Design the base of a covered linear axis that carries one end of a plotter's moving bridge. From the middle of its underside, the deck has M4 threads every 50 mm from −156 to +144, at ±43.5 across, and 3 mm dowels at (−131, 21) and (119, 21). A 15 mm wide, 350 mm long rail, with M3 holes at 40 pitch, sits 7 mm up. Plates close the ends, 358 mm apart, with M4 screws at ±32 and ±42.5, 6.5 up, and M3 at ±34.5, 25.5 up. A carriage 45 mm wide runs inside, and its wings pass out sideways 30 mm up. Two sensors need M2.5 threads at −98.5, −81.5, 107.5 and 124.5, at −43.5 across, and a seat 14 up. At an end stop, 2160 N, acting 42 mm up, pulls the end plates apart. It works indoors with some paper dust; 400 are needed a year.

The section is constant and 400 bodies use 143 m a year, so a 6063 extrusion beats milling a channel from solid. It has a 96 mm foot, 14 mm flanges for the deck screws, and walls 5 to 7 mm thick that end 29 mm up, which pass 1 mm under the wings. The 62 mm inside width leaves ample room for the carriage.

An extruded face is not true enough for a rail, so underside, ends and rail seat are milled. The seat is 15.5 mm wide between 1.5 mm shoulders: the rail is pushed against one, and the other stands clear. The floor beside it is only 4 mm thick: 2160 N over roughly 1000 mm² is about 2 MPa, and because it pulls 34 mm above the section's centroid, bending adds some 26 MPa at the wall tops. That is still far below the 170 MPa or so at which 6063-T6 yields. The pull also lies above all the end screws, and tips each plate about its lower edge. The M3 pair then takes up to 2160 × 42 / (2 × 25.5) = 1780 N a screw, and a stainless M3 of class 70 yields at about 2260 N. So the pair must stay: the four M4 screws alone would see 2160 × 42 / (4 × 6.5) = 3490 N apiece, and they yield at about 3950 N, which leaves only 13% in hand. One dowel gets a reamed hole, the other a slot, which allows for spacing error. The deck screws' counterbores leave 0.75 mm at the flange edge.

The part in CadQuery (millimetres):

```python
"""Y body."""

import math
import cadquery as cq

PITCH = {2.5: 0.45, 3: 0.5, 4: 0.7}
CLEARANCE = 4.5
COUNTERBORE = 7.5
DRILL_POINT = 140
SLOT_PLAY, SLOT_TRAVEL = 0.02, 0.3  # the first dowel of a pair stands in a slot: its play across, and each way along
BOTH = (-1, 1)

length = 358  # of the body
seat = 7  # rail seat
flange = 14
groove = 43.5  # sensor groove, from the middle
# right half of the body's section
half = [(48, 0), (48, 14), (45, 14), (45, 11.5), (42, 11.5), (42, 14), (38, 14), (38, 29), (31, 29), (31, 22), (33, 20), (33, 14), (28, 11), (28, 4), (15, 4), (12, 8.5)]
floor = 4
ends = ((4, 42.5, 6.5), (4, 32, 6.5), (3, 34.5, 25.5))  # end screws: size, y, z
base_sink = 5.5
base_places = range(-156, 145, 50)
pins = ((-131, 21), (119, 21))  # two dowels in the floor, in a slot and a reamed hole, square the module to what carries it
rail_width = 15
rail_pitch = 40
rail_l = 350
travel = (-99, 91)  # of the carriage's middle
flag_blade, flag_at = 14, 17
SHOULDER = 1.5  # beside a rail and beside a guide block
SEAT_PLAY = 0.5  # rails and blocks are pushed against the shoulder at +y and tightened; the other stands this far off
GROOVE_DEEP = 2.5
DOWEL = 3
END_THREAD = 8
SENSOR_EARS = 17


def tapped(body, plane, size, points, depth):
    """Blind tapped holes that go in against the plane's normal."""
    core = (size - PITCH[size]) / 2
    drilled = depth + 2 * PITCH[size]
    tip = core / math.tan(math.radians(DRILL_POINT / 2))
    tool = (
        cq.Workplane("XZ")
        .polyline([(0, 0), (size / 2, 0), (size / 2, -depth), (core, -depth), (core, -drilled), (0, -drilled - tip)])
        .close()
        .revolve(360, (0, 0), (0, 1))
        .val()
    )
    return body.copyWorkplane(cq.Workplane(plane)).pushPoints(points).cutEach(lambda loc: tool.moved(loc), True)


# The two shoulders beside the rail
low, high = -rail_width / 2 - SEAT_PLAY, rail_width / 2
rail_seat = [(high, seat + SHOULDER), (high, seat), (low, seat), (low, seat + SHOULDER)]

body = (
    cq.Workplane("YZ")
    .polyline([*half, *rail_seat, *[(-y, z) for y, z in reversed(half)]])
    .close()
    .extrude(length / 2, both=True)
)

# Base screws
body = (
    body.copyWorkplane(cq.Workplane("XY", origin=(0, 0, flange)))
    .pushPoints([(x, s * groove) for x in base_places for s in BOTH])
    .cboreHole(CLEARANCE, COUNTERBORE, base_sink, flange)
)

# Rail screws
count = int((rail_l - 12) // rail_pitch) + 1
body = (
    body.copyWorkplane(cq.Workplane("XY", origin=(0, 0, seat)))
    .pushPoints([((i - (count - 1) / 2) * rail_pitch, 0) for i in range(count)])
    .hole(3, seat)
)

# The two limit sensors, one millimetre past the ends of the travel
sensors = [end + flag_at + s * (flag_blade / 2 + 1) for end, s in zip(travel, BOTH)]
body = tapped(
    body,
    cq.Plane(origin=(0, 0, flange - GROOVE_DEEP), xDir=(1, 0, 0), normal=(0, 0, 1)),
    2.5,
    [(x + s * SENSOR_EARS / 2, -groove) for x in sensors for s in BOTH],
    6.5,
)

# End screws
for end in BOTH:
    face = cq.Plane(origin=(end * length / 2, 0, 0), xDir=(0, end, 0), normal=(end, 0, 0))
    for size in (3, 4):
        body = tapped(body, face, size, [(s * y, z) for k, y, z in ends if k == size for s in BOTH], END_THREAD)

# The reamed hole places the piece, and the slot, which points at it, sets its angle
slot_d = DOWEL + SLOT_PLAY
body = (
    body.copyWorkplane(cq.Workplane("XY"))
    .pushPoints([pins[0]])
    .slot2D(2 * SLOT_TRAVEL + slot_d, slot_d)
    .cutBlind(floor)
)
body = (
    body.copyWorkplane(cq.Workplane("XY"))
    .pushPoints([pins[1]])
    .circle(DOWEL / 2)
    .cutBlind(floor)
)

result = body
```
